This plate closes one end of a 16 mm air cylinder and takes both M5 air connections on its outer face. One feeds the chamber here; the other sends air down into the base for the far chamber. Pressure is 0.7 MPa, proof 1.2.

Datum: tube axis on the inner face, x outward, y up.
- Tube: 16 bore, ending at x = -0.25, to be centred and sealed.
- Piston at end of travel: rubber face at x = -9, 14.5 across. A 9.2 collar, an M4 nut and the end of its rod go on to x = -3.5.
- Base: seat at y = -35, with a step 0.5 high along the plate's inner face to square it; dowel of 3 at x = 8, z = 0, 4 high. M4 screws at x = 4.5, z = -5.5 and 13.5 reach 6.3 up. Air hole of 2.5 at x = 5, z = 5.
- Stop bolt: M10 x 1 at y = -17.5, z = 0, pushing outward with 650 N.
- Side fixing at x = 9, y = ±9: M4 cap screws from -z, M5 from +z.

Tooling sweeps past at y = 17.5 and z = -17.5. We need 2,000 a year.

I mill it from 6061-T6 flat bar and anodise it. At 14 thick it gives the stop bolt a long thread and leaves room for the air drillings.

A 15.9 spigot, 7 long, centres the tube and ends 2 short of the piston's rubber. Its 14.4 groove squeezes a 1 mm O-ring by 20%. A 10 mm recess, 13.5 deep from the spigot's tip, swallows collar and nut.

The near port breaks into that recess. The other port meets a 3 mm riser at x = 4, z = 7.5, the gap between stop thread and side fixing, with at least 1 mm of metal to each. The riser is not in line with the base's air hole, so a shallow 5 mm pocket joins them inside an O-ring recess 8 across and 0.8 deep. The ports are 13 apart, for two fittings.

All outside edges are chamfered except the foot's inner one, which stays sharp to stand against a step in the base. The dowel hole is reamed 3.04, so the plate lifts off.

The model, in FreeCAD:

```python
"""Port plate. One port opens into the recess; the other meets the riser and feeds the far chamber through the base."""

import FreeCAD as App
import Part
from FreeCAD import Vector
from math import radians, tan

BORE = 16
TUBE_Y = 45
EDGE = 0.5  # chamfer on outside edges
MOUTH = 0.2  # chamfer on holes
LEAD_IN = 0.3  # chamfer on the dowel hole
DRILL_POINT = 140
PITCH = {3: 0.5, 4: 0.7, 5: 0.8, 10: 1}
SEAT_Y = 10  # the base's seat; like TUBE_Y, PLATE_TOP and STOP_Y, a height above the underside of the base
FOOT_SCREW_M = 4
FOOT_SCREW_X = 4.5  # from the plate's inner face
FOOT_SCREW_Z = (-5.5, 13.5)
FOOT_THREAD, FOOT_DRILLED = 8, 10
DOWEL_L = 8
DOWEL_X = 8
DOWEL_FREE_D = 3.04
DOWEL_DRILL_D, DOWEL_ROOM = 2.8, 0.5
PLATE_T = 14
PLATE_TOP = 61
PLATE_Z = (-16.5, 18.5)
FIXING_X, FIXING_SPAN = 9, 18  # side mounting, two holes 18 apart
FIXING_D, FIXING_SINK_D, FIXING_SINK_DEPTH = 4.5, 8, 4.5  # for ISO 4762 M4
FIXING_M, FIXING_THREAD = 5, 10  # depth
SPIGOT_D, SPIGOT_L = BORE - 0.1, 7  # it centres the tube before the mouth meets the O-ring
SPIGOT_GROOVE_D, SPIGOT_GROOVE_W, SPIGOT_GROOVE_AT = 14.4, 1.4, 2.5
RECESS_D, RECESS_DEPTH = 10, 13.5  # room for the rod nut
PORT_M, PORT_THREAD, PORT_DRILLED = 5, 6, 10.5  # M5 x 0.8 air ports
NEAR_PORT, FAR_PORT = (2.5, -4), (-2.5, 8)  # Y and Z from the tube's axis
AIRWAY_D = 2.5
AIRWAY_X, AIRWAY_Y = 5, FAR_PORT[0]
RISER_D, RISER_X, RISER_Z = 3, 4, 7.5  # passes between stop thread and fixing hole
CROSSING_Z = 6.5  # where the air crosses from plate to base
PLENUM_D, PLENUM_DEPTH = 5, 2.5  # joins the riser to the drilling in the base
GLAND_D, GLAND_DEPTH = 8, 0.8
STOP_Y = 27.5
STOP_M = 10
X, Y, Z = Vector(1, 0, 0), Vector(0, 1, 0), Vector(0, 0, 1)


def row(pitch, count):
    """Evenly spaced places about 0."""
    return [pitch * (k - (count - 1) / 2) for k in range(count)]


PLATE_W = PLATE_Z[1] - PLATE_Z[0]
FOOT = SEAT_Y - TUBE_Y
RISER_L = AIRWAY_Y + AIRWAY_D / 2 - FOOT


def tap_drill(m):
    return m - PITCH[m]


def point_length(d):
    return d / 2 / tan(radians(DRILL_POINT / 2))


def drill(piece, places, out, *steps, mouth=MOUTH, pointed=True):
    """Stepped holes in the face that looks along out. Each step is (diameter, depth), the widest first."""
    outline, above = [(0, 0)], mouth
    if mouth:
        outline.append((steps[0][0] / 2 + mouth, 0))
    for d, depth in steps:
        outline += [(d / 2, -above), (d / 2, -depth)]
        above = depth
    outline.append((0, -depth - point_length(d) * pointed))
    hole = half_section(outline).revolve(Vector(0, 0, 0), Z, 360)
    turn = App.Rotation(Z, out)
    return piece.cut([hole.transformed(App.Placement(place, turn).toMatrix()) for place in places])


def tap(piece, places, out, m, thread, drilled):
    """Blind tapped holes."""
    return drill(piece, places, out, (m, thread), (tap_drill(m), drilled))


def dowel_hole(piece, places, out, d, depth):
    """Blind reamed holes."""
    return drill(piece, places, out, (d, depth), (DOWEL_DRILL_D, depth + DOWEL_ROOM), mouth=LEAD_IN)


def half_section(outline):
    """The face of a turned piece from (radius, z) corners."""
    corners = [Vector(r, 0, z) for r, z in outline]
    return Part.Face(Part.makePolygon(corners + corners[:1]))


def plate(end):
    """All but the ports. Origin: the tube's axis on the inner face; the outer face looks along end * X, and end is 1 here."""
    piece = Part.makeBox(PLATE_T, PLATE_TOP - TUBE_Y - FOOT, PLATE_W, Vector(min(0, end * PLATE_T), FOOT, PLATE_Z[0]))
    foot = Vector(0, FOOT, 0)
    shoulder = min(piece.Edges, key=lambda edge: edge.CenterOfMass.distanceToPoint(foot))  # stays sharp: the step of the base squares the plate on its dowel
    piece = piece.makeChamfer(EDGE, [edge for edge in piece.Edges if not edge.isSame(shoulder)])
    inward = X * -end
    spigot = Part.makeCylinder(SPIGOT_D / 2, SPIGOT_L, Vector(0, 0, 0), inward)
    spigot = spigot.makeChamfer(EDGE, [edge for edge in spigot.Edges if abs(edge.CenterOfMass.x) > SPIGOT_L - 0.01])
    piece = piece.fuse(spigot).removeSplitter()
    groove_at = inward * SPIGOT_GROOVE_AT
    groove = Part.makeCylinder(BORE / 2, SPIGOT_GROOVE_W, groove_at, inward)
    groove = groove.cut(Part.makeCylinder(SPIGOT_GROOVE_D / 2, SPIGOT_GROOVE_W, groove_at, inward))
    piece = piece.cut(groove)
    piece = drill(piece, [inward * SPIGOT_L], inward, (RECESS_D, RECESS_DEPTH))
    for x, out in ((0, inward), (end * PLATE_T, X * end)):
        piece = drill(piece, [Vector(x, STOP_Y - TUBE_Y, 0)], out, (STOP_M, PLATE_T / 2))
    fixings = [(end * FIXING_X, y) for y in row(FIXING_SPAN, 2)]
    piece = drill(piece, [Vector(*at, PLATE_Z[0]) for at in fixings], -Z, (FIXING_SINK_D, FIXING_SINK_DEPTH), (FIXING_D, PLATE_W - FIXING_THREAD))
    piece = drill(piece, [Vector(*at, PLATE_Z[1]) for at in fixings], Z, (FIXING_M, FIXING_THREAD), pointed=False)
    piece = tap(piece, [Vector(end * FOOT_SCREW_X, FOOT, z) for z in FOOT_SCREW_Z], -Y, FOOT_SCREW_M, FOOT_THREAD, FOOT_DRILLED)
    piece = dowel_hole(piece, [Vector(end * DOWEL_X, FOOT, 0)], -Y, DOWEL_FREE_D, DOWEL_L / 2 + DOWEL_ROOM)
    piece = drill(piece, [Vector(end * AIRWAY_X, FOOT, CROSSING_Z)], -Y, (GLAND_D, GLAND_DEPTH), (PLENUM_D, PLENUM_DEPTH), mouth=0, pointed=False)
    piece = drill(piece, [Vector(end * RISER_X, FOOT, RISER_Z)], -Y, (RISER_D, RISER_L), mouth=0)
    return piece.removeSplitter()


piece = tap(plate(1), [Vector(PLATE_T, *port) for port in (NEAR_PORT, FAR_PORT)], X, PORT_M, PORT_THREAD, PORT_DRILLED)

result = piece.removeSplitter()
Part.show(result)
```
